We need the plain bearing for a track wheel on an underwater pool robot. Measure from the chassis wall, outward.

- A fixed stub stands 18 mm out, 18.0 mm across at the wall and 17.6 at its end. It is a cross of four ribs, 2.5 mm wide at the wall, round an 8 mm core. The bearing must not turn on it. Round the stub, only about two fifths of the circle is wall, above and toward the robot's middle; the rest is a pocket 13 mm deep.
- The acetal wheel's hub runs from 3 to 30 mm. Its bore narrows from 23.5 to 22.9 mm.
- A retaining disc plugs in from outside, 17.9 mm across at 18.6 mm and 18.2 at 30.4, where its flange begins.

The wheel turns at 35 rpm in chlorinated water with sand. At peak drive the track pulls 78 N, the gear that drives the wheel pushes with 101 N, and the wheel carries 26 N of weight; the track's own tension comes on top and isn't measured yet. The wheel must not rub on the wall. 240,000 a year.

The wheel is acetal, so I mould the bush in HDPE: a different plastic to run against, and one that hardly swells in water.

The sleeve tapers from 23 to 22.4 mm, which follows the hub's bore with about 0.25 mm a side. Even in line, the known loads add up to 78 + 101 + 26 = 205 N, or 205 / (23 × 27) = 0.33 MPa, which is light.

A 30 mm flange, 2.7 mm thick, keeps the wheel off the chassis. The wall backs only about two fifths of it, but stub and disc let the bush tip by only about 1°, and its 0.25 mm a side lets the wheel tip about 1° more on the bush. Together that is about 2 mm at the wheel's rim, 50 mm from the axis, where 2.7 mm is free. The bush is 30.4 mm long and reaches the disc's flange, so the hub has 0.7 mm of end play.

The bore is narrowest, 18.1 mm, at 8.5 mm from the wall and opens both ways. Two core pins meet there, and the outer end takes the disc with 0.2 mm a side. Two keys, 5 mm long, reach inward at that waist between the stub's ribs and stop the bush from turning.

CAD program (CadQuery, mm):

```python
"""Wheel bush. z points outward from the hub's inner end; the chassis wall is at z = -3."""

import math
import cadquery as cq

TRACK_Y = 153
STUB_D = 18
BUSH_D = 23
BUSH_WAIST = 5.5
HUB_LENGTH = 27
CHASSIS_Y = 150


def polar(r, degrees):
    return r * math.cos(math.radians(degrees)), r * math.sin(math.radians(degrees))


foot, top, bore = CHASSIS_Y - TRACK_Y, HUB_LENGTH + 0.4, STUB_D / 2 + 0.15
bush = (
    cq.Workplane("XZ")
    .polyline([
        (bore + 0.5, foot),
        (15, foot),
        (15, -0.3),
        (BUSH_D / 2, -0.3),
        (BUSH_D / 2 - 0.28, top - 0.5),
        (BUSH_D / 2 - 0.7, top),
        (bore + 0.15, top),
        (bore - 0.1, BUSH_WAIST),
        (bore, foot + 0.5),
    ])
    .close()
    .revolve(360, (0, 0), (0, 1))
)

# keys, between the ribs of the stub
key = (
    cq.Workplane("XY", origin=(0, 0, BUSH_WAIST - 2.5))
    .polyline([
        polar(bore + 0.5, 12),
        polar(bore + 0.5, 45),
        polar(bore + 0.5, 78),
        polar(7, 73),
        polar(7, 45),
        polar(7, 17),
    ])
    .close()
    .extrude(5)
)
bush = bush.union(key).union(key.rotate((0, 0, 0), (0, 0, 1), 180))

result = bush
```
